- Connects a toy's head to a post on its body and lets the head tilt through 42 degrees.
- Datum: the tilt axis, which runs across the toy.
- Post: 5 mm thick across, rounded to a radius of 3.6 mm above the axis. The body's top lies 3.8 mm below the axis.
- Pin, pushed in from the right: it suits a 4.6 mm hole up to the post's left face, then a 2.8 mm hole to 4.3 mm left of centre. A key on it, 1.6 mm wide, reaches 4.6 mm up from the axis and 1.5 mm into this piece.
- The pin rubs in the post with 24 mN·m and must turn with the head.
- Head: flat underside 8.3 mm above the axis, with a round socket 5 mm across and 4.2 mm deep. Mass 22 g.
- Taken apart by hand. 100,000 a year.

The friction sits between pin and post, so this piece must carry the pin at both ends and stop it from turning. Two cheeks, 2.7 mm thick, straddle the post with 0.1 mm at each side. The right one has a keyway for the pin. The 2.8 mm hole in the left cheek is blind and leaves 1 mm of skin, so the pin can enter from one side only.

The cheeks' lower ends are rounded to 3.4 mm about the axis. They pass the body's top, 3.8 mm away, at every tilt. The bridge starts 5.7 mm above the axis and clears the post by 2.1 mm.

A peg on top, 4 mm long, slips into the head and grips by three crush ribs, for about 15 N. The piece is injection moulded in ABS, parted through that peg. Because the holes step down in one direction, a single slide pin forms both.

The part in build123d (millimetres):

```python
"""Neck clevis."""

from math import atan2, cos, degrees, radians, sin, tan
from build123d import *

DRAFT = tan(radians(1))
SLIP, GRIP, CRUSH_W = 0.12, 0.08, 0.25  # a peg is so much smaller than its hole; over its ribs so much larger; their width
CRUSH_L = {1: 1.6, 2: 1.1, 3: 0.9, 4: 0.7}  # length of the ribs, by the number of pegs that go in at once; 0.1 lies in the lead-in
LEAD = 0.3  # lead-in of pegs and bores
SEAT = 2.2
PEG_DEPTH = 4
SIDE, FRONT, PLAN = Plane.YZ, Plane.XZ, Plane.XY  # sketches in (y, z), (x, z) and (x, y)


def polar(centre, radius, angle):
    return centre[0] + radius * cos(radians(angle)), centre[1] + radius * sin(radians(angle))


NECK_R, NECK_HALF, CHEEK = 3.4, 2.5, 2.7
NECK_BORE = 4.6
NECK_TIP = 2.8
NECK_TIP_END = 4.3
NECK_KEY = (1.6, 4.6, 1.5)  # width, reach and length of the pin's key
CHIN_Z = 8.3
HEAD_PEG = 5  # peg under the head


def outline(corners, inset=0.0, r=0.0):
    """A sketch through corners (a, b) or (a, b, radius), drawn in by inset."""
    points = [Vector(c[0], c[1]) for c in corners]
    rings = list(zip(points[-1:] + points[:-1], points, points[1:] + points[:1]))
    way = 1 if sum(p.cross(q).Z for _, p, q in rings) > 0 else -1
    path = []
    for corner, (before, p, after) in zip(corners, rings):
        a, b = (p - before).normalized(), (after - p).normalized()
        half = atan2(a.cross(b).Z, a.dot(b)) / 2
        left, hand = Vector(-(a + b).Y, (a + b).X).normalized(), 1 if half > 0 else -1
        p += left * (way * inset / cos(half))
        radius = corner[2] if len(corner) > 2 else r
        if radius:
            radius = max(radius - inset * way * hand, 0.1)
            run = radius * tan(abs(half))
            path.append((p - a * run, p + left * (hand * radius * (1 / cos(half) - 1)), p + b * run))
        else:
            path.append((p,))
    edges = []
    for here, following in zip(path, path[1:] + path[:1]):
        if len(here) == 3:
            edges.append(Edge.make_three_point_arc(*here))
        edges.append(Edge.make_line(here[-1], following[0]))
    return Face(Wire(edges))


def rect(a0, a1, b0, b1):
    return [(a0, b0), (a1, b0), (a1, b1), (a0, b1)]


def rise(start, end, bevel=0.0, inset=0.0):
    """Levels (height, inset) of a drafted wall from start to end, with a bevel at its end."""
    lean = inset + abs(end - start) * DRAFT
    under = [(end - bevel * (1 if end > start else -1), lean - bevel * DRAFT)] if bevel else []
    return [(start, inset), *under, (end, lean + bevel)]


def both(start, parting, end, bevel=0.0):
    """Levels of a wall that is drafted both ways from its parting line."""
    return rise(parting, start, bevel)[:0:-1] + rise(parting, end, bevel)


def pin(hole, start, end):
    """Steps of a pin that slips into that hole."""
    d, way = hole - SLIP, 1 if end > start else -1
    past = abs(end - start) - LEAD - SEAT
    shank = [(d, start + way * SEAT), (d - 2 * DRAFT * past, end - way * LEAD)] if past > 0.05 else [(d, end - way * LEAD)]
    return [(d, start), *shank, (shank[-1][0] - 2 * LEAD, end)]


def bore(d, mouth, end, lead=0.2):
    """Steps of a bore with a lead-in at its mouth."""
    return [(d + 2 * lead, mouth), (d, mouth + lead * (1 if end > mouth else -1)), (d, end)]


def pad(plane, corners, levels, r=0.0, mode=Mode.ADD):
    """Raises an outline through its levels."""
    loft([plane.offset(height) * outline(corners, inset, r) for height, inset in levels], ruled=True, mode=mode)


def turn(plane, at, steps, mode=Mode.ADD):
    """Revolves steps (diameter, height) about the plane's normal through at."""
    half = [(0, steps[0][1]), *steps, (0, steps[-1][1])]
    section = Face(Wire.make_polygon([plane.from_local_coords((at[0], at[1] - d / 2, height)) for d, height in half]))
    revolve(section, Axis(plane.from_local_coords(tuple(at)), plane.z_dir), mode=mode)


def prism(plane, sketch, start, end, mode=Mode.ADD):
    extrude(plane.offset(start) * sketch, end - start, dir=plane.z_dir, mode=mode)


def crush_ribs(plane, at, root, crest, start, end, angle=0):
    """Three narrow ribs round at, between two diameters, which run from start to end and then taper off."""
    steps, arc = [(root, start), (crest, start), (crest, end), (root, end + 0.8 * (1 if end > start else -1))], degrees(2 * CRUSH_W / crest)
    for k in range(3):
        section = Face(Wire.make_polygon([plane.from_local_coords((*polar(at, d / 2, angle + 120 * k - arc / 2), height)) for d, height in steps]))
        revolve(section, Axis(plane.from_local_coords(tuple(at)), plane.z_dir), arc)


def peg(plane, at, hole, shoulder, tip, ribs, angle=0):
    """A pin with crush ribs of that length next to its shoulder."""
    turn(plane, at, pin(hole, shoulder, tip))
    crush_ribs(plane, at, hole - 2 * SLIP, hole + GRIP, shoulder, shoulder + ribs * (1 if tip > shoulder else -1), angle)


O = (0, 0)
CUT = Mode.SUBTRACT


def neck_hole(end, mode):
    """Blind in the left cheek; a keyway in the right one keeps the pin from turning."""
    face, (width, reach, length) = -NECK_HALF - 0.1 - CHEEK, NECK_KEY
    turn(SIDE, O, [(NECK_BORE + 0.4, -end)] + bore(NECK_BORE, face, 0) + [(NECK_TIP + 0.4, 0)] + bore(NECK_TIP, NECK_HALF + 0.1, NECK_TIP_END), mode)
    prism(SIDE, outline(rect(-width / 2 - 0.02, width / 2 + 0.02, 0, reach + 0.1)), -end, face + length + 0.1, mode)


inner = NECK_HALF + 0.1
outer, bridge = inner + CHEEK, CHIN_Z - 2.6
half = [(inner, bridge), (inner, 0.8 - NECK_R), (inner + 0.9, -NECK_R - 1), (outer, -NECK_R - 1), (outer, CHIN_Z)]
with BuildPart() as clevis:
    pad(FRONT, half + [(-x, z) for x, z in half[::-1]], both(-NECK_R, 0, NECK_R, 0.3))
    prism(SIDE, outline([(-NECK_R - 0.1, -NECK_R, NECK_R), (NECK_R + 0.1, -NECK_R, NECK_R), (NECK_R + 0.1, 12), (-NECK_R - 0.1, 12)]), -9, 9, Mode.INTERSECT)
    peg(PLAN, O, HEAD_PEG, CHIN_Z - 0.1, CHIN_Z + PEG_DEPTH, 0.1 + CRUSH_L[1])
    neck_hole(9, CUT)

result = clevis.part
```
